This body joins a robot's forearm to its tilting hand and houses the bevel gears between. Datum: wrist centre; x toward the tool, y along the tilt axis.

- Rear: rotating carrier, face at x −267, spigot 140 × 5, 24 M10 on 186 in three groups.
- Gear cartridge from the rear: pilot 96, flange 132 with its face at x −248, six M6 on 114, its sleeve reaching to x −57 and its gears to x −17.
- Tilt reducer: seat at y −104, pilot 180 × 8, 16 M8 on 202. Its input bearing, 100 × 18, spans y −81.5 to −63.5, and its gear reaches in to y −31.
- Second cartridge: face at y 85, pilot 62, six M6 on 80, its gear reaching in to y 17.
- Pins: an 8 mm diamond pin stands 10 proud of each reducer, the carrier's on the 186 circle at y −46.5, z 80.5, the tilt reducer's on the 202 at x 101, z 0. Beside each reducer, a 6 × 10 hole in the rim takes the gauge that pins the joint's zero: its mouth is at x −250, y 110, z 0 by the carrier, and at x −42.5, y −92, z 102.6 by the tilt reducer.

The hand swings ±115 degrees. Stay within radius 115 of the tilt axis up to y −80, 78 up to y 66 and 60 beyond; ahead of x −170 the neck's radius may be 66.

Peak moment 2.5 kN m. Grease inside, coolant outside: flange sealant closes the faces of the carrier and the cartridges, and an O-ring the tilt reducer's pilot. 150 a year.

Four mating faces on two crossing axes, with a closed grease room between them, call for one cored casting. It is sand cast in ductile iron from a core package.

The neck narrows from 160 to 128 mm, a radius of 64, so the hand can fold back beside it. With a 102 bore it carries the peak at 2.5 kN m / 123 cm³ = 20 MPa. The hub round the tilt axis has a radius of 72, widens to 111 under the reducer and shrinks to 52 at the second cartridge. Each step stays inside the swinging hand.

Gear mesh depends on the seats. Each is cut together with its screw holes, and the three on the tilt axis are then ground in line in one holding. At the rear, a 140 bore takes the carrier's spigot and, 19 mm deep, the cartridge's flange.

The rear flange is 220 across, with its screw heads on its front, where a key reaches them. Two plugged ports fill and vent the grease room.

The model, in CadQuery:

```python
"""Wrist body."""

import math
import cadquery as cq

LEAD_IN = 1  # chamfer at the mouth of every seat in a casting
BEARING_GRIP = 0.012
DRILL_POINT = 0.3  # height of a 118 degree point, in diameters
DOWEL = (8, 20)
DOWEL_PLAY = 0.2
MASTERING_HOLE = (6, 10)  # one on each side of every joint: a gauge pins the two at the joint's zero

J5_FACE = -104
J5_FLANGE_D, J5_PILOT_D = 222, 180
J5_INPUT_BEARING = (65, 100, 18)
J5_SHOULDER = 82
WRIST_BACK = -267
WRIST_FLANGE_D, WRIST_NECK_D, WRIST_HUB_R, WRIST_FAR_FACE = 220, (160, 128), 72, 85
NECK_SEAT = 96
CROSS_SEAT = 62
FLANGE_FRONT = WRIST_BACK + 34
NECK_FLANGE_X = WRIST_BACK + 19
ROOM_END = 55


def polar(radius, angle):
    return radius * math.cos(math.radians(angle)), radius * math.sin(math.radians(angle))


def blind_holes(places, d, depth, drill, run_out=0):
    """Cutters for holes with a drilled point. The workplane looks out of their mouths."""
    side = [(d / 2, 0), (d / 2, -depth), (drill / 2, -depth)]
    if run_out:
        side.append((drill / 2, -depth - run_out))
    tip = (0, -depth - run_out - DRILL_POINT * drill)
    hole = cq.Workplane("XZ").polyline([(0, 0), *side, tip]).close().revolve(360, (0, 0, 0), (0, 1, 0)).val()
    return places.eachpoint(lambda place: hole.moved(place), True)


# the casting: neck and flange, hub, J5's flange, far boss
corners = [(WRIST_BACK, 0), (0, 0), (0, WRIST_NECK_D[1] / 2), (-180, WRIST_NECK_D[1] / 2), (FLANGE_FRONT, WRIST_NECK_D[0] / 2),
           (FLANGE_FRONT, WRIST_FLANGE_D / 2), (WRIST_BACK, WRIST_FLANGE_D / 2)]
neck = (
    cq.Sketch()
    .polygon([*corners, corners[0]])
    .vertices(cq.selectors.NearestToPointSelector((*corners[3], 0)))
    .fillet(60)
    .reset()
    .vertices(cq.selectors.NearestToPointSelector((*corners[5], 0)))
    .fillet(3)
    .reset()
)
j5_face = cq.Workplane("XZ", origin=(0, J5_FACE, 0))
hub = j5_face.circle(WRIST_HUB_R).extrude(-170).faces(">Y").edges().fillet(18)
j5_flange = cq.Workplane("XZ", origin=(0, J5_FACE, 0)).circle(J5_FLANGE_D / 2).extrude(-24)
far_boss = cq.Workplane("XZ", origin=(0, 50, 0)).circle(52).extrude(50 - WRIST_FAR_FACE)

body = (
    cq.Workplane("XY")
    .placeSketch(neck)
    .revolve(360, (0, 0, 0), (1, 0, 0))
    .union(hub)
    .union(j5_flange)
    .union(far_boss)
)

# J5's pilot and input bearing, the room behind them and the cross seat
input_face = -J5_SHOULDER - 2
input_end = input_face + J5_INPUT_BEARING[2] + 6
input_r = (J5_INPUT_BEARING[1] - BEARING_GRIP) / 2
cross_bore = (
    cq.Workplane("XY")
    .moveTo(0, J5_FACE)
    .lineTo(J5_PILOT_D / 2 + LEAD_IN, J5_FACE)
    .lineTo(J5_PILOT_D / 2, J5_FACE + LEAD_IN)
    .lineTo(J5_PILOT_D / 2, J5_FACE + 10)
    .lineTo(61, J5_FACE + 10)
    .lineTo(61, input_face)
    .lineTo(input_r + LEAD_IN, input_face)
    .lineTo(input_r, input_face + LEAD_IN)
    .lineTo(input_r, input_end)
    .lineTo(58, input_end)
    .lineTo(58, ROOM_END - 4)
    .tangentArcPoint((54, ROOM_END), relative=False)
    .lineTo(CROSS_SEAT / 2, ROOM_END)
    .lineTo(CROSS_SEAT / 2, WRIST_FAR_FACE - LEAD_IN)
    .lineTo(CROSS_SEAT / 2 + LEAD_IN, WRIST_FAR_FACE)
    .lineTo(0, WRIST_FAR_FACE)
    .close()
    .revolve(360, (0, 0, 0), (0, 1, 0))
)

# J4's spigot, the neck seat and the cast bore of the neck
neck_bore = (
    cq.Workplane("XY")
    .polyline([
        (WRIST_BACK, 0),
        (WRIST_BACK, 70 + LEAD_IN),
        (WRIST_BACK + LEAD_IN, 70),
        (NECK_FLANGE_X, 70),
        (NECK_FLANGE_X, NECK_SEAT / 2 + LEAD_IN),
        (NECK_FLANGE_X + LEAD_IN, NECK_SEAT / 2),
        (WRIST_BACK + 75, NECK_SEAT / 2),
        (WRIST_BACK + 75, NECK_SEAT / 2 + 3),
        (0, NECK_SEAT / 2 + 3),
        (0, 0),
    ])
    .close()
    .revolve(360, (0, 0, 0), (1, 0, 0))
)
body = body.cut(cross_bore).cut(neck_bore)

# J4's output screws, M10 in three groups of eight
j4_screws = [polar(93, middle + 12 * (k - 3.5)) for middle in (180, 300, 60) for k in range(8)]
body = (
    body.copyWorkplane(cq.Workplane("YZ", origin=(FLANGE_FRONT, 0, 0)))
    .pushPoints(j4_screws)
    .cboreHole(11, 18, 2, depth=FLANGE_FRONT - WRIST_BACK)
)

# threads: M8 for J5's case, M6 for the neck and the cross seat
j5_threads = cq.Workplane("XZ", origin=(0, J5_FACE, 0)).polarArray(101, 11.25, 360, 16).circle(4).extrude(-24)
neck_threads = blind_holes(cq.Workplane("ZY", origin=(NECK_FLANGE_X, 0, 0)).polarArray(57, 30, 360, 6), 6, 12, 5, 2)
cross_threads = blind_holes(cq.Workplane("ZX", origin=(0, WRIST_FAR_FACE, 0)).polarArray(40, 0, 360, 6), 6, 12, 5, 2)
body = body.cut(j5_threads).cut(neck_threads).cut(cross_threads)

# grease ports
for z, depth in ((WRIST_HUB_R, -15), (-WRIST_HUB_R, 15)):
    body = body.cut(cq.Workplane("XY", origin=(0, 10, z)).circle(5).extrude(depth))

# dowel holes of J4 and J5
dowel_hole = (DOWEL[0] + DOWEL_PLAY, DOWEL[1] / 2 + 1, DOWEL[0] + DOWEL_PLAY - 0.2)
j4_dowel = cq.Workplane("ZY", origin=(WRIST_BACK, 0, 0)).pushPoints([polar(93, -30)])
j5_dowel = cq.Workplane("XZ", origin=(0, J5_FACE, 0)).pushPoints([(101, 0)])
body = body.cut(blind_holes(j4_dowel, *dowel_hole)).cut(blind_holes(j5_dowel, *dowel_hole))

# mastering holes of J4 and J5
mastering_hole = (*MASTERING_HOLE, MASTERING_HOLE[0] - 0.2)
j4_mastering = cq.Workplane("ZX", origin=(WRIST_BACK + 17, WRIST_FLANGE_D / 2, 0)).pushPoints([(0, 0)])
x, z = polar(1, 112.5)  # about the joint's axis, from the tool's direction
j5_mastering = cq.Workplane(
    cq.Plane(
        origin=(x * J5_FLANGE_D / 2, J5_FACE + 12, z * J5_FLANGE_D / 2),
        xDir=(0, 1, 0),
        normal=(x, 0, z),
    )
).pushPoints([(0, 0)])
body = body.cut(blind_holes(j4_mastering, *mastering_hole)).cut(blind_holes(j5_mastering, *mastering_hole))

result = body
```
